- White rear skin of a serving robot's upper body: the rear half of the belt round its deck, and the spine that hides the rear tray frame and wiring.
- Datum: robot centre, y rearward, z from the floor, mm.
- Deck: z 262 to 266, half width 228, rear edge at y 265. The belt meets the front shell at y 0. Inside each end of the belt, at y 7 to 33, an ABS angle is cemented on and held down on the deck by an M4 screw; this sets the shell's height.
- A scanner looks out below z 244.
- Frame tubes: x ±47.5 to ±72.5, y 214 to 239, up to z 1085. M4 threads in the frame's face at y 214, x 0, z 373, 582, 791 and 1000, reached from behind.
- Ahead of y 218 and above z 304 the space belongs to the trays, which end at y 200, to the deck's cover, and to a liner that closes the spine's open front from y 203 to 218. Only the seats of the frame screws may pass into it, as far as the frame's face at y 214.
- Stop button, 22 mm thread: seat at (0, 256, 930), facing 45 degrees up and back, struck with 150 N.
- A canopy lands on top at (±28, 244), z 1112.5, screwed from below.
- Warm kitchens, daily wiping. 1,500 a year.

The shell is one ABS moulding with 3 mm walls, so belt and spine have no joint for dirt. The spine is 184 mm wide at its front edge, and its flanks lean in 31 degrees. That still leaves 4 mm beside the tubes' rounded rear corners and lets the part leave a mould pulled rearward. The belt's upper edge runs nearly along that pull, so it falls 2.5 mm toward the seam for draft. The lower edge, if level, would drag along the mould for 254 mm, so it rises at half a degree, from z 244.2 at the rear to 246.5 at the seam. The front shell's designer is asked to bring that shell's lower edge up to z 246.5 at the seam too, so that the two meet.

Four deep wells take the screws to the frame. Their holes are upright slots, 4.5 × 7.5 mm: over the 734 mm from the deck, where the belt is held, up to the top screw, ABS grows about 1.3 mm for 20 degrees of warmth, and moulding shrinkage varies too. Left open, the wells would be holes in the rear skin, 15 mm wide and 54 mm deep, where no cloth reaches the dirt. So a white silicone plug is pushed into each once its screw is tight. The plug's head lies flush in a step at the well's mouth, 18 mm wide and 1.2 mm deep; in the bare taper, 0.1 mm on the plug's diameter would shift it 1.9 mm in or out.

The stop button sits in a niche whose floor slopes at 45 degrees, so the blow lands square on its seat. Its 22.5 mm hole and the two for the canopy lie across the pull and are drilled.

The part in build123d (millimetres):

```python
"""Spine shell."""

import math
from build123d import *

SIDES = (1, -1)
FRONT, REAR = -1, 1
WALL = 3
INSIDE_R, SMALL_R = WALL / 2, 0.8  # where two walls of a moulding meet; the smaller where more would show as a sink
SEAM = 0.3
M4_CLEAR = 4.5
HALF_WIDTH, SIDE_CROWN = 245, 2000
PLAN_END = {FRONT: (264, 800, 100), REAR: (282, 480, 115)}  # reach, crown, corner
BELT_INSET, BELT_UNDER, BELT_LOW, BELT_TOP, BELT_CHAMFER = 11, 244, 263, 304, 17
BELT_FALL = 2.5  # the belt's upper edge falls toward its seam, and its lower edge rises, for draft
EDGE_Y = 218
FLARE_Z = 296
FLANK_ANGLE = {FRONT: 20, REAR: 31}
NECK_Z, SPINE_TOP, SPINE_CORNER, SPINE_DRAFT = 1045, 1113, 55, 1
UPRIGHT = {FRONT: (130, 115), REAR: (92, 135)}  # half width and flare radius of column and spine
CHANNEL_Y, CHANNEL_HALF, CHANNEL_Z, CHANNEL_RAMP = -243, 105, 393, 42
STOP_Z, STOP_TILT, STOP_DISH, STOP_SUNK = 930, 45, (58, 72), 15  # the stop button is struck downward, so that 150 N on it do not tip the robot
STOP_HOLE = 22.5  # hole of a 22 mm push button to IEC 60947-5-1, 22.3 to 22.7
ARCH_SCREWS = {FRONT: (84, -101), REAR: (28, 244)}
TRAY_Z, TRAY_PITCH = 337, 209
LEVELS = [TRAY_Z + k * TRAY_PITCH for k in range(4)]
TUBE_Y = 214
SPINE_SCREW_V = 36
PLUG_D, PLUG_T = 18, 1.2  # head of the silicone plug that closes each screw well; it lies flush in a step at the mouth
SLOT_PLAY = 3  # the long mouldings are screwed through upright slots, for shrinkage, warmth and the weldment's scatter


def tan(degrees):
    return math.tan(math.radians(degrees))


def contour(points, inset=0):
    """A closed outline through (u, v) or (u, v, corner radius), moved inward by inset."""
    spots = [Vector(p[0], p[1]) for p in points]
    hand = math.copysign(1, sum(a.cross(b).Z for a, b in zip(spots, spots[1:] + spots[:1])))
    corners = []
    for k, p in enumerate(spots):
        a, b = (p - spots[k - 1]).normalized(), (spots[(k + 1) % len(spots)] - p).normalized()
        turn = math.atan2(a.cross(b).Z, a.dot(b))
        tip = p + Vector(-a.Y - b.Y, a.X + b.X) * (hand * inset / (1 + a.dot(b)))
        r = max(points[k][2] - inset * math.copysign(1, turn * hand), 0.3) if len(points[k]) > 2 else 0
        leg = r * math.tan(abs(turn) / 2)
        corners.append((tip - a * leg, tip + (b - a).normalized() * (r / math.cos(turn / 2) - r) if r else None, tip + b * leg))
    edges = []
    for (start, mid, end), after in zip(corners, corners[1:] + corners[:1]):
        if mid is not None:
            edges.append(Edge.make_three_point_arc(start, mid, end))
        if (after[0] - end).length > 1e-6:
            edges.append(Edge.make_line(end, after[0]))
    return Wire(edges)


def mirrored(half):
    """The whole of an outline that is given for u > 0."""
    return [*half, *[(-p[0], *p[1:]) for p in reversed(half)]]


def oblong(w, h, r=0, u=0, v=0):
    return [(u + a * w / 2, v + b * h / 2, r)[: 3 if r else 2] for a, b in ((1, -1), (1, 1), (-1, 1), (-1, -1))]


def slot(d, u, v):
    """An upright slot for a screw."""
    return oblong(d, d + SLOT_PLAY, d / 2, u, v)


def laid(wire, axis, at):
    """An outline set across an axis: (y, z) across X, (x, z) across Y, (x, y) across Z."""
    return {"X": Plane.YZ.offset(at), "Y": Plane.XZ.offset(-at), "Z": Plane.XY.offset(at)}[axis] * wire


def drafted(points, axis, *levels):
    """A solid through one outline at several (place along the axis, inset)."""
    return Solid.make_loft([laid(contour(points, inset), axis, at) for at, inset in levels], ruled=True)


def prism(points, axis, start, end, inset=0):
    way = {"X": Axis.X, "Y": Axis.Y, "Z": Axis.Z}[axis].direction
    return Solid.extrude(Face(laid(contour(points, inset), axis, start)), way * (end - start))


def block(x=(-600, 600), y=(-600, 600), z=(-100, 1500)):
    (x0, x1), (y0, y1), (z0, z1) = sorted(x), sorted(y), sorted(z)
    return Solid.make_box(x1 - x0, y1 - y0, z1 - z0, Plane((x0, y0, z0)))


def peg(at, way, d, length, draft=0):
    """A cylinder from a point along a direction; with draft it narrows as it goes."""
    plane = Plane(at, z_dir=way)
    return Solid.make_cone(d / 2, d / 2 - length * tan(draft), length, plane) if draft else Solid.make_cylinder(d / 2, length, plane)


def cut(shape, *tools):
    return Part(shape.cut(*tools).solids())


def common(shape, *tools):
    for tool in tools:
        shape = Part([s for found in shape.intersect(tool) for s in found.solids()])
    return shape


def fused(*shapes):
    return Part(shapes[0].fuse(*shapes[1:]).solids())


RIDGES = 1


def creases(shape, sense):
    """The ridges or valleys at which a solid's skin turns by more than 30 degrees."""
    beside = {}
    for face in shape.faces():
        for edge in face.edges():
            beside.setdefault(edge, []).append((face, edge))
    found = []
    for (first, edge), (second, _) in (pair for pair in beside.values() if len(pair) == 2):
        a, b = first.normal_at(edge @ 0.5), second.normal_at(edge @ 0.5)
        if a.get_angle(b) > 30 and sense * a.cross(b).dot(edge % 0.5) > 0:
            found.append(edge)
    return found


def eased(shape, radius, where, sense=RIDGES):
    """A solid with those creases rounded whose middle lies where asked. A room's ridges are its moulding's inside corners."""
    return shape.solid().fillet(radius, [edge for edge in creases(shape.solid(), sense) if where(edge @ 0.5)])


def corner_centre(end):
    reach, crown, r = PLAN_END[end]
    a, b = Vector(HALF_WIDTH - SIDE_CROWN, 0), Vector(0, end * (reach - crown))
    span, way = (b - a).length, (b - a).normalized()
    along = ((SIDE_CROWN - r) ** 2 - (crown - r) ** 2 + span**2) / (2 * span)
    return a + way * along + Vector(-way.Y, way.X) * (end * math.sqrt((SIDE_CROWN - r) ** 2 - along**2))


def plan(inset, draft=0):
    """The base's outline from above, moved inward; with draft, its sides run straight into the middle seam."""
    marks = {}
    for end, (reach, crown, r) in PLAN_END.items():
        centre = corner_centre(end)
        to_side, to_end = (centre - Vector(HALF_WIDTH - SIDE_CROWN, 0)).normalized(), (centre - Vector(0, end * (reach - crown))).normalized()
        marks[end] = [centre + way * (r - inset) for way in (to_side, (to_side + to_end).normalized(), to_end)]
    left = [*marks[FRONT][::-1], Vector(HALF_WIDTH - inset, 0), *marks[REAR]]
    ring = [*left, Vector(0, PLAN_END[REAR][0] - inset), *[Vector(-p.X, p.Y) for p in left[::-1]], Vector(0, inset - PLAN_END[FRONT][0]), left[0]]
    arcs = [[Edge.make_three_point_arc(*ring[k : k + 3])] for k in range(0, 16, 2)]
    for k, side in ((1, 1), (5, -1)) if draft else ():
        run, (start, _, end) = (SIDE_CROWN - inset) * tan(draft), ring[2 * k : 2 * k + 3]
        at = lambda y: Vector(side * on_side(y, inset)[0].X, side * y)
        seam = Vector(side * (on_side(run, inset)[0].X + run * tan(draft)), 0)
        arcs[k] = [Edge.make_three_point_arc(start, at(-1.3 * run), at(-run)), Edge.make_line(at(-run), seam), Edge.make_line(seam, at(run)), Edge.make_three_point_arc(at(run), at(1.3 * run), end)]
    return Wire([edge for arc in arcs for edge in arc])


def barrel(*levels, draft=0):
    """A solid through the plan at several (height, inset)."""
    return Solid.make_loft([laid(plan(inset, draft), "Z", z) for z, inset in levels], ruled=True)


def on_side(y, inset):
    """A point of the plan's left side, and the way out of it."""
    out = Vector(math.sqrt((SIDE_CROWN - inset) ** 2 - y**2), y)
    return Vector(HALF_WIDTH - SIDE_CROWN, 0) + out, out.normalized()


def upright_outline(end, top):
    """Column or spine from the front: a strip that flares out at its foot."""
    half, flare = UPRIGHT[end]
    return mirrored([(330, 200), (330, FLARE_Z), (half, FLARE_Z, flare), (half, top, SPINE_CORNER) if end == REAR else (half, top)])


def flanks(end, wall=0, reach=60):
    """The flanks of column or spine, which lean in away from the tray opening."""
    shift, wires = wall / math.cos(math.radians(FLANK_ANGLE[end])), []
    for t in (-reach, 60):
        inset = t * tan(FLANK_ANGLE[end]) + shift
        top = (SPINE_TOP - wall - t * tan(SPINE_DRAFT) if end == REAR else NECK_Z + 50) + inset
        wires.append(laid(contour(upright_outline(end, top), inset), "Y", end * (EDGE_Y + t)))
    return Solid.make_loft(wires, ruled=True)


def belt_cone(wall=0):
    knee, low = BELT_LOW + 0.4 * wall, BELT_UNDER - bool(wall)
    inset = BELT_INSET + wall
    return barrel((low, inset + (knee - low) * BELT_CHAMFER / (BELT_LOW - BELT_UNDER)), (knee, inset), (SPINE_TOP + 20, inset), draft=1)


def channel(wall=0):
    """The shallow trough down the column's front, which runs out in a ramp."""
    floor = mirrored([(CHANNEL_HALF + wall, CHANNEL_Z - wall, 22 + wall), (CHANNEL_HALF + wall, NECK_Z + 60)])
    mouth = mirrored([(CHANNEL_HALF + 5 + wall, CHANNEL_Z - CHANNEL_RAMP * 1.3 - wall, 45 + wall), (CHANNEL_HALF + 5 + wall, NECK_Z + 60)])
    return Solid.make_loft([laid(contour(floor), "Y", CHANNEL_Y + wall), laid(contour(mouth), "Y", CHANNEL_Y - 13 + wall)], ruled=True)


def shell_body(end, wall=0):
    """The white front or rear of the body, solid and without its open side; or the room in it."""
    body = common(belt_cone(wall), fused(flanks(end, wall), block(y=(end * (EDGE_Y - 60), -end * 20))))
    return cut(body, channel(wall)) if end == FRONT else body


def shell_rooms(end):
    """The room in the belt and the one in column or spine, with round corners."""
    cone, top = eased(belt_cone(WALL), INSIDE_R, lambda at: BELT_LOW < at.Z < BELT_TOP), NECK_Z if end == FRONT else SPINE_TOP
    upright = eased(common(cone, flanks(end, WALL)), INSIDE_R, lambda at: BELT_LOW + 5 < at.Z < top and end * at.Y > EDGE_Y - 59)
    if end == FRONT:
        upright = eased(cut(upright, channel(WALL)), SMALL_R, lambda at: BELT_TOP < at.Z < top and at.Y < -EDGE_Y)
    else:
        upright = eased(cut(upright, stop_dish(WALL), *spine_wells(2.5)), INSIDE_R, lambda at: at.Z > BELT_TOP and at.Y > EDGE_Y)
    return [common(cone, block(y=(end * (EDGE_Y - 60), -end * 20))), upright]


def opening(end):
    """What the shell leaves free: the tray bay, the other half of the body and all under the belt's rising lower edge."""
    back = end * (PLAN_END[end][0] - BELT_INSET)
    return prism([(end * EDGE_Y, 1400), (end * EDGE_Y, BELT_TOP), (end * SEAM / 2, BELT_TOP - BELT_FALL), (end * SEAM / 2, BELT_UNDER + BELT_FALL), (back, BELT_UNDER), (back, 100), (-end * 100, 100), (-end * 100, 1400)], "X", -400, 400)


def spine_wells(grow=0, sunk=WALL):
    return [peg((0, TUBE_Y + WALL - (sunk if grow else 0), z + SPINE_SCREW_V), (0, 1, 0), 12 + 2 * grow, 70, -1.5) for z in LEVELS]


STOP_SEAT, STOP_WAY = Vector(0, PLAN_END[REAR][0] - BELT_INSET - STOP_SUNK, STOP_Z), Vector(0, 1, 0).rotate(Axis.X, STOP_TILT)


def stop_dish(wall=0):
    """A niche whose sloping floor is the button's seat."""
    seat = Plane(STOP_SEAT, x_dir=(1, 0, 0), z_dir=STOP_WAY)
    floor = seat * prism([(50, 0), (-23, 0, 5), (-33, 60), (50, 60)], "X", -60, 60, -wall)
    sides = drafted(oblong(*STOP_DISH, 20, 0, STOP_Z + 14), "Y", (STOP_SEAT.Y - 30, 4 - wall), (STOP_SEAT.Y + 20, -0.4 - wall))
    return eased(common(sides, floor), INSIDE_R + wall, lambda at: at.Y < STOP_SEAT.Y + 19)


def spine_body():
    return cut(shell_body(REAR), stop_dish(), *spine_wells())


def spine_shell_blank():
    with BuildPart() as part:
        add(spine_body())
        add([*shell_rooms(REAR), opening(REAR)], mode=Mode.SUBTRACT)
        add(cut(common(spine_body(), fused(*spine_wells(2.5))), block(y=(EDGE_Y + 1, 600))))
        add([prism(slot(M4_CLEAR, 0, z + SPINE_SCREW_V), "Y", TUBE_Y - 1, TUBE_Y + WALL + 1) for z in LEVELS], mode=Mode.SUBTRACT)
        add([peg((0, PLAN_END[REAR][0] - BELT_INSET - PLUG_T, z + SPINE_SCREW_V), (0, 1, 0), PLUG_D, 5, -1.5) for z in LEVELS], mode=Mode.SUBTRACT)  # steps for the plugs
    return part.part


SPINE_UP = Vector(0, tan(SPINE_DRAFT), 1).normalized()


def spine_top_seat(side):
    x, y = ARCH_SCREWS[REAR]
    return Vector(side * x, y, SPINE_TOP - (y - EDGE_Y) * tan(SPINE_DRAFT))


def spine_holes():
    return [(spine_top_seat(s) + SPINE_UP, -SPINE_UP, M4_CLEAR, 6) for s in SIDES] + [(STOP_SEAT + STOP_WAY, -STOP_WAY, STOP_HOLE, 12)]


blank = spine_shell_blank()
holes = spine_holes()

with BuildPart() as part:
    add(blank)
    add([peg(*hole) for hole in holes], mode=Mode.SUBTRACT)

result = part.part
```
